Design the frame-side half of a two-part drive wheel for a track. The datum is the wheel's middle plane, with z outboard.

It is driven by a metal nose, 10 mm round and 7 mm over two flats, which ends at z = -8.5; its 12 mm shoulder is at -17. An M3 screw in that nose clamps both halves with 500 N. The outer half's flat floor lies at z = -6.7. Outboard of that plane it offers a ring-shaped room, from 14.4 to 19 mm in diameter, crossed by two opposite keys 1.2 mm wide, each in line with a gap between two of the outer half's teeth. The two halves must stay concentric and in step.

The track has round bars of 1.5 mm radius at 8.2 mm pitch, twenty to a turn. This half may push on them between z = -18.5 and -13.7. Guide horns pass within z ±5.1 and reach in to a radius of 19.9 mm.

One tooth may take the full 12 N; torque is 0.31 N m. Annual need: 40,000.

Twenty bars at 8.2 mm pitch set a pitch radius of 26.2 mm. The teeth stand at z = -15.5, 2.2 mm thick, with 0.7 mm to spare before z = -13.7. If one tooth takes 12 N at the pitch radius, 1.5 mm above its root, the root sees about 2.5 MPa, so ABS is enough, and moulding forms all the teeth at once. They thin to 1 mm at the tip and lead a straying track back.

From the teeth a closed bell narrows to the hub, which leaves the horns free. The socket fits the nose's flats with 0.15 mm of play and spreads the torque at about 5 MPa. It is 8.2 mm deep, so the nose's end seats before its shoulder touches. A 1.8 mm floor is clamped between nose and outer half.

On the back, a spigot 18.75 mm across and 6 mm high centres the outer half. Two slots of 1.45 mm take its keys. The mould parts through the teeth, and the walls are drafted both ways.

The part in CadQuery (millimetres):

```python
"""Inner sprocket."""

import math
import cadquery as cq

DRAFT, CORE_DRAFT = 1.0, 0.6  # degrees
LEAD_IN = 0.3
PITCH = 8.2  # from pin to pin with the track pulled, as the sprocket has it
KNUCKLE_R = 1.5
TEETH = 20
TOOTH_ANGLE = 360 / TEETH
PITCH_R = PITCH / 2 / math.sin(math.pi / TEETH)
WHEEL_PLAY = 0.04  # between the links and the wheels that they lie round
M3_CLEAR = 3.4
WALL = 1.8
RING_Z, RING_T = 15.5, 2.2
ROOT_R, TIP_R = PITCH_R - KNUCKLE_R - WHEEL_PLAY, 28.0
TOOTH_BASE, TOOTH_TIP, TOOTH_TIP_R, TOOTH_ROOT_R = 4.7, 1.7, 0.7, 2.0
TOOTH_TAPER_R, TOOTH_TIP_T = 25.5, 1.0  # both sides of a tooth slope to its tip, and steer the links on
BAND_R = 24.0
HUB_R = 11.3
DISH_R, THROAT_R = 20.5, 12.0  # the inner half flares like a bell
BOSS_R, BOSS_Z, BOSS_T = 9.6, -13.5, 1.5  # in the bell's throat, round the socket
SEAT_Z = -8.5  # the metal nose bears here
JOINT_Z = SEAT_Z + WALL  # where the two halves meet
SPIGOT_H, SPIGOT_T, KEY_W = 6.0, 1.2, 1.2
SPIGOT_PLAY, SOCKET_PLAY = 0.25, 0.15  # on the diameter, and across keys and flats
NOSE_D, NOSE_AF, NOSE_L = 10.0, 7.0, 8.5
EDGE = 0.4


def lean(height, degrees=DRAFT):
    """How far a drafted wall leans over that height."""
    return abs(height) * math.tan(math.radians(degrees))


def half_section(*points):
    """The (radius, z) section of a round piece."""
    return cq.Workplane("XZ").polyline(points).close()


RING_IN, RING_OUT = RING_Z - RING_T / 2, RING_Z + RING_T / 2
HUB_ROOM_R = HUB_R - WALL


def toothed_ring(z):
    """Twenty teeth about the height z, with a gap on the x axis, round a bore that the rim fills."""
    base = cq.Workplane("XY", origin=(0, 0, z - RING_T))
    tooth = (
        base.polyline([(BAND_R + EDGE, -TOOTH_BASE / 2), (TIP_R, -TOOTH_TIP / 2), (TIP_R, TOOTH_TIP / 2), (BAND_R + EDGE, TOOTH_BASE / 2)])
        .close()
        .extrude(2 * RING_T)
        .edges("|Z and >X")
        .fillet(TOOTH_TIP_R)
        .val()
    )
    side = [(BAND_R - WALL, RING_T / 2), (TOOTH_TAPER_R, RING_T / 2), (TIP_R + EDGE / 4, TOOTH_TIP_T / 2)]
    sides = half_section(*[(r, z + h) for r, h in side], *[(r, z - h) for r, h in side[::-1]])
    return (
        cq.Workplane("XY", origin=(0, 0, z - RING_T))
        .circle(ROOT_R)
        .extrude(2 * RING_T)
        .union(cq.Workplane("XY").polarArray(0, 0, 360, TEETH).eachpoint(lambda loc: tooth.moved(loc)))
        .edges("|Z")
        .filter(lambda e: math.hypot(e.Center().x, e.Center().y) < PITCH_R)
        .fillet(TOOTH_ROOT_R)
        .rotate((0, 0, 0), (0, 0, 1), TOOTH_ANGLE / 2)
        .intersect(sides.revolve(360, (0, 0, 0), (0, 1, 0)))
    )


def double_d(diameter, across, z):
    """A round with two flats that face x."""
    outline = cq.Sketch().circle(diameter / 2).rect(across, 2 * diameter, mode="i")
    return cq.Workplane("XY", origin=(0, 0, z)).placeSketch(outline)


def flare_middle(rim_z, throat_r, throat_z):
    """The middle of the arc that leaves the rim level at DISH_R and rises to the throat."""
    dr, dz = DISH_R - throat_r, throat_z - rim_z
    radius, angle = (dr**2 + dz**2) / (2 * dz), math.atan2(dz, dr)
    return DISH_R - radius * math.sin(angle), rim_z + radius * (1 - math.cos(angle))


socket_l, spigot_r, spigot_z = NOSE_L - LEAD_IN, HUB_ROOM_R - SPIGOT_PLAY / 2, JOINT_Z + SPIGOT_H
room_r, plate_z, back_r = spigot_r - SPIGOT_T, BOSS_Z + BOSS_T, THROAT_R + WALL
teeth = toothed_ring(-RING_Z)

# bell and hollow boss, with the spigot for the outer half on their back
half = (
    cq.Workplane("XZ")
    .polyline([
        (THROAT_R, SEAT_Z), (BOSS_R, SEAT_Z), (BOSS_R - lean(SEAT_Z - BOSS_Z), BOSS_Z + EDGE), (BOSS_R - 1.5 * EDGE, BOSS_Z),
        (NOSE_AF / 2, BOSS_Z), (NOSE_AF / 2, plate_z), (room_r - lean(JOINT_Z - plate_z), plate_z),
        (room_r + lean(SPIGOT_H), spigot_z), (spigot_r - LEAD_IN, spigot_z), (spigot_r - lean(SPIGOT_H), spigot_z - LEAD_IN),
        (spigot_r, JOINT_Z), (back_r - WALL / 2, JOINT_Z), (back_r, JOINT_Z - WALL),
    ])
    .threePointArc(flare_middle(-RING_IN, back_r, JOINT_Z - WALL), (DISH_R, -RING_IN))
    .lineTo(BAND_R, -RING_IN)
    .lineTo(BAND_R, -RING_OUT)
    .lineTo(DISH_R, -RING_OUT)
    .threePointArc(flare_middle(-RING_OUT, THROAT_R, SEAT_Z), (THROAT_R, SEAT_Z))
    .close()
    .revolve(360, (0, 0, 0), (0, 1, 0))
)
key_y = (KEY_W + SPIGOT_PLAY) / 2
key_top_y = key_y + lean(SPIGOT_H)
keyway = (
    cq.Workplane("YZ")
    .polyline([(-key_y, JOINT_Z), (key_y, JOINT_Z), (key_top_y, spigot_z), (-key_top_y, spigot_z)])
    .close()
    .extrude(HUB_R, both=True)
)
half = half.cut(keyway).union(teeth)

# socket on the nose's flats
for end_z in (JOINT_Z, SEAT_Z - socket_l):
    half = half.union(
        double_d(NOSE_D + 2 * WALL, NOSE_AF + 2 * WALL, BOSS_Z + BOSS_T / 2).extrude(end_z - BOSS_Z - BOSS_T / 2, taper=DRAFT)
    )
mouth_play = SOCKET_PLAY + 2 * lean(socket_l, CORE_DRAFT)
half = half.cut(double_d(NOSE_D + mouth_play, NOSE_AF + mouth_play, SEAT_Z - socket_l).extrude(socket_l, taper=CORE_DRAFT))
half = half.newObject(half.faces("<Z").val().innerWires()[0].Edges()).chamfer(LEAD_IN)
half = half.cut(cq.Workplane("XY", origin=(0, 0, SEAT_Z)).circle(M3_CLEAR / 2).extrude(WALL))

result = half
```
